The hood of a street sweeper is made as two ASA shells, 4 mm thick, that butt together across its flat side walls, and each side needs a piece behind the joint to hold them as one, 200 a year in all. The joint is 370 mm long from the hood's lower edge to the roof, where the wall turns in with a 15 mm outside radius. When two people lift the hood by its ends each joint carries about 15 N m, and the painted outside must stay free of cracks through hot summers.

The strap is bonded across the joint on the inside, so nothing shows and no screw pierces the painted wall. It is ASA like the shells: it grows with them in the sun, and a metal strap would strain the filled joint at every warm day.

It is 60 mm wide, which gives each shell 30 mm of overlap, and 310 mm long. That covers most of the joint and keeps clear of the lower edge and the roof's radius. Each bond then has 93 cm². The 15 N m in the wall's plane loads it with about 0.03 MPa, far below what an adhesive for ASA holds.

At 3 mm it is routed flat from sheet, with 6 mm corners that give peeling no sharp place to start. It isn't cut by laser: that melts a bead along the edge, which would hold the strap off the wall, and the fumes of burnt ASA contain hydrogen cyanide.

The model, in CadQuery:

```python
"""Hood strap."""

import cadquery as cq

TRIM_WALL = 3

result = (
    cq.Workplane("XY")
    .box(60, 310, TRIM_WALL, centered=(True, True, False))
    .edges("|Z")
    .fillet(6)
)
```
